At the nose of our sprayer, two filler necks sit in a tunnel. We need the flap that covers them, folds down for filling and carries a small radar.

Datum: the hinge pin's height, on the centre line. The tunnel's mouth is 756 mm wide at the pin and 726 wide 236 above it. Its top is 248 above the pin, and the upper corners have a radius of 125. The moulded edge moves a little with heat.

Two hinge leaves lie behind the flap, with M6 threads at ±349 across and 24 up. Two quarter-turn studs of 6 mm pass through it at ±349 and 121 up. The radar, 220 g, sits behind it with its origin 193 up. It needs M4 screws at -36 and 12 across, 35 below and 38 above that origin. Its 26 mm square lens, centred 35 across and 4 up from there, must look out. The flap turns by 91.5 degrees, by hand. 200 a year.

Nothing here needs a bend: hinges, studs and radar all fasten to one plane. The flap is therefore a flat blank of 2 mm S235, laser-cut with all its holes and coated. It weighs under 3 kg, easy to let down with one hand.

The outline follows the tunnel's mouth 3 mm inside it, so that the moulded edge can move without jamming the flap. The lower edge runs straight across, 4 mm below the pin. That makes the panel about 750 mm wide and 249 high.

The hinge screws get 6.6 mm holes, which leave some play to centre the flap in its opening. The studs get 6.3 mm, close enough to guide them as they turn. The radar hangs on four 4.5 mm holes, and its lens looks through a 28 mm square window, 1 mm clear on each side, because steel would blind it.

The model, in CadQuery:

```python
"""Nose panel, drawn where it sits on the robot: x runs across to the robot's left, -y points to the nose, z is up from the ground.

The hinge pin, from which the brief measures heights, lies at z = 582, 6 behind the panel's back.
"""

import math
import cadquery as cq

NOSE = -1178
SKIN = 2  # covers
ARCH_HALF, ARCH_TOP, ARCH_R = 378, 830, 125
TUNNEL_DRAFT = 1.5
NOSE_PANEL_Y, POST_X = -1140, 349
FLAP_AXIS = (NOSE_PANEL_Y + 6, 582)
FLAP_SCREW_Z = 606
LOCK_Z = 703
SIDES = (1, -1)  # left, right
RADAR_Z = 775
RADAR_HOLES = [(u, RADAR_Z + v) for u in (-36, 12) for v in (-35, 38)]
RADOME = (35, RADAR_Z + 4)


def both_sides(half):
    """A whole outline from its left half."""
    return list(half) + [(-u, *rest) for u, *rest in reversed(half)]


def arch_outline(y):
    """The arch's outline at y, each corner (x, z, radius) rounded by a tangent arc."""
    draft = (y - NOSE) * math.tan(math.radians(TUNNEL_DRAFT))
    points = both_sides([
        (ARCH_HALF + 8 - draft, 470, 0),
        (ARCH_HALF - 14 - draft, ARCH_TOP - 12, ARCH_R),
        (150 - draft, ARCH_TOP, 1500),
    ])
    wire = cq.Workplane("XZ", origin=(0, y, 0)).moveTo(*points[0][:2])
    for before, corner, after in zip(points, points[1:], points[2:]):
        p = cq.Vector(*corner[:2])
        back = (cq.Vector(*before[:2]) - p).normalized()
        on = (cq.Vector(*after[:2]) - p).normalized()
        reach = corner[2] / math.tan(back.getAngle(on) / 2)
        start, end = p + back * reach, p + on * reach
        wire = wire.lineTo(start.x, start.y).tangentArcPoint((end.x, end.y), relative=False)
    return wire.lineTo(*points[-1][:2]).close()


below = cq.Workplane("XY", origin=(0, NOSE_PANEL_Y, FLAP_AXIS[1] - 4)).rect(800, 10).extrude(-200)

panel = (
    arch_outline(NOSE_PANEL_Y)
    .offset2D(-3)
    .extrude(SKIN)
    .cut(below)
    .faces("<Y")
    .workplane(origin=(0, 0, 0))
    .pushPoints([(s * POST_X, FLAP_SCREW_Z) for s in SIDES])
    .hole(6.6)
    .pushPoints([(s * POST_X, LOCK_Z) for s in SIDES])
    .hole(6.3)
    .pushPoints(RADAR_HOLES)
    .hole(4.5)
    .pushPoints([RADOME])
    .placeSketch(cq.Sketch().rect(28, 28).vertices().fillet(3))
    .cutBlind(-SKIN)
)

result = panel
```
